The flange axis of a palletizing robot has a hollow reducer with its motor beside it. We need the wheel that takes the motor's drive to the reducer's centre gear.

Heights are from the centre gear's mounting face.
- Centre gear: flange 122, pilot 68 x 6, six M6 threads on a 106 circle.
- Pinion: 44 teeth, module 2, 20°, straight, from 0 to 19, 140 from the wheel's axis; 24 N m at peak, up to 4,010 rpm.
- A ball bearing of 60 x 78 x 10 steadies the wheel in the housing, from 21 to 31. It is pressed on to the loose wheel before the wheel is screwed down.
- A fixed-size tube of 50 passes through the middle and turns slowly.
- The gear room is 200 across and filled with grease.

Our shop can't quench; gas nitriding can be bought outside. 150 a year.

Centre distance and pinion give 2 x 140 / 2 - 44 = 96 teeth. The wheel is then 196 mm across its tips and clears the room by 2 mm.

Peak torque on it is 24 x 96 / 44 = 52.4 N m, so the teeth carry 52.4 / 0.096 = 546 N. A face of 18 mm makes that a light load; wear matters more. I therefore finish-hob tempered 42CrMo4 and have it gas-nitrided. Without a quench the teeth keep their form and need no grinding.

The blank is turned from tube. A 68 mm recess sits on the centre gear's pilot, and above it a bore of 52 mm clears the tube. The hub has a ground seat of 60.02 mm for a press fit, with a shoulder 3 mm above the teeth.

The six screws are countersunk into the web. Their heads begin 46 mm from the axis and the bearing ends at 39, so a driver reaches them with the bearing already on.

CAD program (build123d, mm):

```python
"""Wrist wheel."""

import math
from functools import cache
from typing import NamedTuple
from build123d import *

GRIP = 0.02  # of a journal in its bearing, m5, and of a bearing in an iron or steel bore, N7
CLEAR = {3: 3.4, 4: 4.5, 5: 5.5, 6: 6.6, 8: 9, 10: 11, 12: 13.5, 16: 17.5, 20: 22}
SUNK_HEAD = 2.24  # times the thread


class Ring(NamedTuple):
    """A circle of screws."""
    d: float
    count: int
    screw: int
    start: float = 0


class HoleSize(NamedTuple):
    """A drilled, reamed or tapped hole. depth: of the full diameter, or of the thread; drilled: of a thread's core hole."""
    d: float
    depth: float
    through: bool = False
    pitch: float = 0
    drilled: float = 0
    reamed: bool = False
    sink: float = 0
    counterbore: tuple = ()
    both_ends: bool = False  # are countersunk


def countersunk(screw, depth):
    return HoleSize(CLEAR[screw], depth, True, sink=SUNK_HEAD * screw)


def polar(length, angle, start=(0, 0)):
    return (start[0] + length * math.cos(math.radians(angle)), start[1] + length * math.sin(math.radians(angle)))


def up(z):
    return Pos(0, 0, z)


def around(ring, face=Location()):
    return [face * Pos(*polar(ring.d / 2, ring.start + 360 * k / ring.count)) for k in range(ring.count)]


def chamfered(points):
    """A half section's corners as (radius, z), with the chamfers cut."""
    plain, out = [Vector(p[0] / 2, p[1]) for p in points], []
    for k, p in enumerate(points):
        beside = (plain[k - 1], plain[(k + 1) % len(plain)])
        out += [plain[k] + (q - plain[k]).normalized() * p[2] for q in beside] if len(p) > 2 else [plain[k]]
    return [(v.X, v.Y) for v in out]


def half_section(points):
    with BuildSketch(Plane.XZ, mode=Mode.PRIVATE) as section:
        Polygon(*chamfered(points), align=None)
    return section.sketch


def core_drill(hole):
    return round(hole.d - hole.pitch + 0.01, 1) if hole.pitch else hole.d


@cache
def hole_shape(hole):
    """What a hole takes away, from its face at z = 0 downward."""
    core, depth = core_drill(hole), hole.drilled or hole.depth
    if hole.counterbore:
        mouth = [(hole.counterbore[0], 0), (hole.counterbore[0], -hole.counterbore[1]), (hole.d, -hole.counterbore[1])]
    else:
        mouth = [(hole.sink, 0), (hole.d, (hole.d - hole.sink) / 2)] if hole.sink else [(hole.d, 0)]
    thread = [(hole.d, -hole.depth), (core, -hole.depth)] if depth > hole.depth else []
    last = core if thread else hole.d
    if hole.both_ends:
        end = [(last, (hole.sink - last) / 2 - depth), (hole.sink, -depth), (0, -depth)]
    else:
        end = [(last, -depth), (0, -depth - (0 if hole.through else 0.3 * last))]
    with BuildPart(mode=Mode.PRIVATE) as shape:
        revolve(half_section([(0, 0), *mouth, *thread, *end]), Axis.Z)
    return shape.part


def holes(table):
    """All holes of a table of (hole, places)."""
    return [place * hole_shape(hole) for hole, places in table for place in places]


def gear_outline(module, teeth, backlash):
    """Involute teeth of 20 degrees, the first centred on X."""
    pitch = module * teeth / 2
    base, root, tip = pitch * math.cos(math.radians(20)), pitch - 1.25 * module, pitch + module

    def half(r):
        press = math.acos(min(base / r, 1))
        return math.degrees((math.pi * module / 2 - backlash) / (2 * pitch) + math.tan(math.radians(20)) - math.radians(20) - math.tan(press) + press)
    foot = root + 0.3 * module
    toe = half(foot) + math.degrees(0.2 * module / root)
    with BuildSketch(mode=Mode.PRIVATE) as outline:
        with BuildLine():
            for middle in (360 * k / teeth for k in range(teeth)):
                for way in (-1, 1):
                    Line(polar(root, middle + way * toe), polar(foot, middle + way * half(foot)))
                    ThreePointArc(*(polar(r, middle + way * half(r)) for r in (foot, pitch, tip)))
                ThreePointArc(*(polar(tip, middle + way * half(tip)) for way in (-1, 0, 1)))
                ThreePointArc(polar(root, middle + toe), polar(root, middle + 180 / teeth), polar(root, middle + 360 / teeth - toe))
        make_face()
    return outline.sketch


class Reducer(NamedTuple):
    """A two-stage cycloidal reducer with its own main bearings; z = 0 is the carrier's face."""
    name: str
    ratio: float
    flange: float
    body: float
    flange_z: tuple
    length: float
    face: float
    pilot: float
    bore: float
    crank_circle: float
    sun: float
    case_screws: Ring
    face_screws: Ring
    grease_way: tuple  # radius and angle of the hole through the carrier's floor
    dowel: tuple  # likewise; it lets the carrier go on only where the grease ways meet
    kilograms: float


class Stage(NamedTuple):
    """A spur stage from a motor to the centre gear of a hollow reducer."""
    module: float
    pinion: int
    wheel: int
    width: float
    lift: float
    hub: float
    sleeve: float
    screws: Ring  # they stand outside the bearing, which is pressed on first
    bearing: tuple  # above the wheel, in the housing: bore, outside, width


WRIST_REDUCER = Reducer("hollow cycloidal reducer, RV-100C class, 36.75 to 1, 980 N m", 36.75, 250, 200, (41, 63), 79, 168, 90, 72, 112, 68, Ring(228, 12, 10, 15), Ring(132, 6, 10, 15), (72, -45), (72, 135), 19.5)
PILOT = 6  # length of the centre gear's pilot
WRIST_STAGE = Stage(2, 44, 96, 18, 25, 122, 50, Ring(106, 6, 6), (60, 78, 10))  # with a 6812
BACKLASH = 0.12
WHEEL_SHOULDER = 3


def bearing_top(stage):
    """Above the underside of a wheel's teeth."""
    return stage.width + WHEEL_SHOULDER + stage.bearing[2]


class Turned(NamedTuple):
    """A turned piece: its half section, and its holes."""
    section: list
    table: list = []


def turned(piece):
    with BuildPart() as part:
        revolve(half_section(piece.section), Axis.Z)
        if piece.table:
            add(holes(piece.table), mode=Mode.SUBTRACT)
    return part.part


def wheel_blank(stage, r):
    """It sits on the centre gear's pilot; its hub carries that gear's second bearing."""
    d, bore, seat, shoulder, top = stage.module * (stage.wheel + 2), stage.sleeve + 2, stage.bearing[0] + GRIP, stage.width + WHEEL_SHOULDER, bearing_top(stage)
    return Turned([(r.sun, 0, 0.5), (d, 0), (d, stage.width), (seat + 6, stage.width), (seat + 6, shoulder), (seat, shoulder), (seat, top, 0.5), (bore, top, 0.5), (bore, PILOT + 1), (r.sun, PILOT + 1)],
                  [(countersunk(stage.screws.screw, stage.width), around(stage.screws, up(stage.width)))])


WRIST_WHEEL = wheel_blank(WRIST_STAGE, WRIST_REDUCER)


def keyway(servo, z0, z1):
    """The hub's keyway to DIN 6885."""
    return Pos(0, -servo.key[0] / 2, z0) * Solid.make_box(servo.shaft / 2 + servo.key[4], servo.key[0], z1 - z0)


blank = WRIST_WHEEL
module = WRIST_STAGE.module
teeth = WRIST_STAGE.wheel
servo = None

length = max(p[1] for p in blank.section)
with BuildPart() as part:
    add(turned(blank))
    with BuildSketch():
        Circle(module * (teeth / 2 + 2))
        add(gear_outline(module, teeth, BACKLASH), mode=Mode.SUBTRACT)
    extrude(amount=length, mode=Mode.SUBTRACT)
    if servo:
        add(keyway(servo, 0, length), mode=Mode.SUBTRACT)

result = part.part
```
